At the outgoing end of each pole of a 100 A breaker, a conductor must link the cable lug to the brass heater and keep the cable's pull of 200 N away from that heater. Taking the lug's M5 screw as zero, the lug's foot is 18 x 18.8 mm and centred there; an insulating wall with a 20.4 mm wide opening has its inner face 14.9 mm further in, the space behind it is 27 mm wide, and the heater's end, 14 mm wide but only 11 mm from 18.5 mm on, lies on top from 15 to 22.8 mm, while its other leg, at a different potential, comes down at 25.7 mm. The base below is flat and reachable from behind. The yearly number is 150,000.

The wall is the natural place to stop the pull. Behind it the strap widens from 18.8 to 26.2 mm, and the shoulders of these ears stand 0.1 mm from its face. After corner radii they bear on about 8 mm², so 200 N gives 25 MPa on the wall and nothing reaches the heater.

The ears also hold the fixings: two M4 threads, 19.5 mm from the lug's screw and 8.5 mm either side of the middle. Screws enter from behind. The heater's 11 mm end fits between the holes with 1 mm to spare on each side and is welded there. With two screws, plain threads in the 3 mm sheet are enough.

ETP copper at 18.8 x 3 mm carries 1.8 A/mm². The strap ends 24 mm from the lug's screw, 1.7 mm short of the heater's other leg. It is made in a progressive die, then silver plated together with the welded heater.

The model, in build123d:

```python
"""Load strap. Two screws hold its ears to the base, and the ears' shoulders take the cable's pull.
x runs inward from the breaker's end, so the lug's screw, the brief's zero, stands at LUG_X."""

from build123d import *

LOAD_SCREW_X = 34
LOAD_SCREW_Y = 8.5
LUG_X = 14.5
LUG_L = 18
LUG_W = 18.8
STRAP_T = 3
STRAP_END = LUG_X - LUG_L / 2
EAR_X = (29.5, 38.5)
EAR_W = 26.2


def outline(corners, radius=0.8, mode=Mode.ADD):
    """Sketch a polygon with round corners; a third number is that corner's own radius."""
    with BuildSketch(mode=Mode.PRIVATE) as shape:
        Polygon(*[c[:2] for c in corners], align=None)
        for x, y, *own in corners:
            if r := own[0] if own else radius:
                fillet(shape.vertices().sort_by_distance((x, y, 0))[0], r)
    face = shape.face()
    add(face if face.normal_at().Z > 0 else -face, mode=mode)


def holes(points, d):
    with Locations(*points):
        Circle(d / 2, mode=Mode.SUBTRACT)


with BuildPart() as strap:
    with BuildSketch():
        side = [(STRAP_END, LUG_W / 2), (EAR_X[0], LUG_W / 2, 0.4), (EAR_X[0], EAR_W / 2, 1.5), (EAR_X[1], EAR_W / 2, 1.5)]
        outline(side + [(x, -y, *r) for x, y, *r in side[::-1]], 1)
        holes([(LUG_X, 0)], 5.5)
        holes([(LOAD_SCREW_X, side * LOAD_SCREW_Y) for side in (-1, 1)], 4)
    extrude(amount=STRAP_T)

result = strap.part
```
